This is the last gear of a three-speed toy drive. It must also let go when a child holds the toy.
- It slides on, and drives, a nylon sleeve 8 mm in diameter. The sleeve has four lengthwise V flutes, 100 degrees wide, with their roots 3.13 mm from the axis.
- It meshes with one of three 33-tooth wheels of module 0.5 and 1.8 mm face. They share an axis 22.25 mm from the sleeve's, and their middles are 4.2 mm apart.
- Speeds are changed with the motor off, so the teeth must find mesh by themselves.
- A fork moves it. The fork's two faces are 9.1 mm apart and reach from 4.3 to 6.3 mm from the sleeve's axis.
- It slips on the sleeve at about 0.05 N m, either way round, again and again.
- 50,000 a year.

At 22.25 mm the gear needs 2 × 22.25/0.5 − 33 = 56 teeth. Both ends of each tooth are roofed at about 45 degrees, so two wheels turn each other into mesh.

The clutch is moulded in. Two spring bars, 20 mm long and 0.9 mm thick, cross windows in the gear, and a round nose on each lies 0.55 mm deep in a flute. To slip, a bar bends by that much, which strains it 12 × 0.9 × 0.55/20² = 1.5 %. Acetal takes this repeatedly. In the flutes the noses fit without pressure, so the bars don't creep in storage. But if the toy is switched off while the clutch slips, the noses can stop on the sleeve between two flutes. The bars then stay bent, and creep, until the sleeve is turned on to the next flute.

The springs don't guide the gear. Two stiff jaws do, with a bore of 8.15 mm and a length of 8.8 mm, so the gear stays square on the sleeve. Their ends also take the fork, with 0.15 mm of play at each. The toothed rim is 2.2 mm wide, a little more than its mates.

The part in CadQuery (millimetres):

```python
"""Sliding gear."""

import math
import cadquery as cq

DEEP_DRAFT = 0.55
WALL = 1.4
RIB = 1.2
PLAY, FLOAT, END_PLAY = 0.1, 0.05, 0.15  # side play, play of what locates, the jaws' play on the sleeve
MODULE = 0.5
TOOTH_POINT = 0.6
STEP_TEETH = (33, 27)
SLIDER_TEETH = 56
IDLER_WAY = 80
SLIDER_FACE, SLIDER_L, SLIDER_HUB, JAW_X, JAW_RIB = 2.2, 8.8, 11, 2.2, 8.3
CLUTCH_L, CLUTCH_Y, CLUTCH_T, CLUTCH_H = 10, 4.9, 0.9, 3.8  # the sliding gear's two springs
NOSE_D = 2
NOSE_DEPTH = 0.55
FLUTES = 4
SLEEVE_OD = 8


def sin(degrees):
    return math.sin(math.radians(degrees))


def cos(degrees):
    return math.cos(math.radians(degrees))


def tan(degrees):
    return math.tan(math.radians(degrees))


def toward(start, distance, degrees):
    return start[0] + distance * cos(degrees), start[1] + distance * sin(degrees)


def gear_wheel(module, teeth, face, tip=1, depth=1.25, thinned=0.05):
    """Involute teeth of 20 degrees, the first on +x. Each is thinned by half the backlash."""
    pitch = module * teeth / 2
    base, top, root = pitch * cos(20), pitch + module * tip, pitch - module * depth
    middle = (root + top) / 2
    on_pitch = (module * math.pi / 2 - thinned) / (2 * pitch) + tan(20) - math.radians(20)

    def flank(r, tooth, side):
        pressure = math.acos(base / r)
        return toward((0, 0), r, 360 * tooth / teeth + side * math.degrees(on_pitch - math.tan(pressure) + pressure))

    outline = cq.Workplane("XY", origin=(0, 0, -face / 2)).moveTo(*flank(root, 0, -1))
    for k in range(teeth):
        outline = (
            outline.threePointArc(flank(middle, k, -1), flank(top, k, -1))
            .lineTo(*flank(top, k, 1))
            .threePointArc(flank(middle, k, 1), flank(root, k, 1))
            .lineTo(*flank(root, k + 1, -1))
        )
    return outline.close().extrude(face)


def point_teeth(wheel, teeth, face):
    """Roofs both ends of each tooth of a wheel that lies about z = 0, so that two wheels turn each other into mesh."""
    root, tip = MODULE * (teeth / 2 - 1.25) - PLAY, MODULE * (teeth / 2 + 1) + PLAY
    corner = [(FLOAT / 2, face / 2), (TOOTH_POINT, face / 2), (TOOTH_POINT, face / 2 - TOOTH_POINT)]
    roof = (
        cq.Workplane("YZ", origin=(root, 0, 0))
        .polyline(corner)
        .close()
        .extrude(tip - root)
        .mirror("XZ", union=True)
        .mirror("XY", union=True)
    )
    roofs = [
        solid.rotate(cq.Vector(0, 0, 0), cq.Vector(0, 0, 1), 360 * k / teeth)
        for k in range(teeth)
        for solid in roof.solids().vals()
    ]
    return wheel.cut(cq.Workplane("XY").newObject(roofs))


NOSE_Y = SLEEVE_OD / 2 - NOSE_DEPTH + NOSE_D / 2


def make_sliding_gear():
    """Slides on the clutch sleeve to one of the three 33-tooth wheels; two stiff jaws guide it.
    It is also the overload clutch: the noses of its two springs lie in the sleeve's flutes, and ride out of them."""
    window = CLUTCH_Y + CLUTCH_T + RIB
    gear = point_teeth(gear_wheel(MODULE, SLIDER_TEETH, SLIDER_FACE), SLIDER_TEETH, SLIDER_FACE)
    gear = gear.rotate((0, 0, 0), (0, 0, 1), SLIDER_ANGLE - SHAFT_ANGLE + 180 / FLUTES)

    windows = (
        cq.Workplane("XY", origin=(0, (CLUTCH_Y + window - 1) / 2, 0))
        .box(2 * CLUTCH_L, window - CLUTCH_Y + 1, SLIDER_L)
        .edges("|Z")
        .fillet(0.45)
        .mirror("XZ", union=True)
        .union(cq.Workplane("XY").box(2 * JAW_X, 2 * CLUTCH_Y, SLIDER_L))
    )

    nose = cq.Workplane("XY", origin=(0, NOSE_Y, -CLUTCH_H / 2)).circle(NOSE_D / 2).extrude(CLUTCH_H)
    springs = (
        cq.Workplane("XY", origin=(0, CLUTCH_Y + CLUTCH_T / 2, 0))
        .box(2 * (CLUTCH_L + 1), CLUTCH_T, CLUTCH_H)
        .union(nose)
        .mirror("XZ", union=True)
    )

    # the jaws lean in from the middle to both ends
    half = SLIDER_L / 2
    lean = half * tan(DEEP_DRAFT)
    hub = cq.Workplane(obj=cq.Solid.makeCone(SLIDER_HUB / 2, SLIDER_HUB / 2 - lean, half))
    flats = cq.Workplane("XY").rect(2 * SLIDER_HUB, 2 * (CLUTCH_Y - 1)).extrude(half, taper=DEEP_DRAFT)
    ribs = cq.Workplane("XY").rect(2 * JAW_RIB, WALL + PLAY).extrude(half, taper=DEEP_DRAFT)
    gap = (
        cq.Workplane("XZ")
        .polyline([(-JAW_X, 0), (JAW_X, 0), (JAW_X + lean, half), (-JAW_X - lean, half)])
        .close()
        .extrude(SLIDER_HUB, both=True)
    )
    jaws = hub.intersect(flats).union(ribs).cut(gap).mirror("XY", union=True)

    # the sleeve's bore, which spares the noses
    bore, mouth = (SLEEVE_OD + END_PLAY) / 2, 0.2
    sleeve = (
        cq.Workplane("YZ")
        .polyline([
            (0, -half), (bore + mouth, -half), (bore, -half + mouth),
            (bore, half - mouth), (bore + mouth, half), (0, half),
        ])
        .close()
        .revolve(360, (0, 0, 0), (0, 1, 0))
        .cut(cq.Workplane("XY").box(2 * (JAW_X - PLAY), 2 * CLUTCH_Y, 2 * SLIDER_L))
    )
    return gear.cut(windows).union(springs).union(jaws).cut(sleeve)


def meshed(angle, teeth, way, other_teeth):
    """The angle of a gear that meshes, in the direction way, with one that stands at angle."""
    return way + 180 + 180 / other_teeth - (angle - way) * teeth / other_teeth


STEP_ANGLE = IDLER_WAY + 180 / sum(STEP_TEETH)  # at this angle the gears on one pin all have their teeth in line
SLIDER_ANGLE = meshed(STEP_ANGLE, STEP_TEETH[0], 0, SLIDER_TEETH)
SHAFT_ANGLE = 30  # at which the sleeve stands in the drive


result = make_sliding_gear()
```
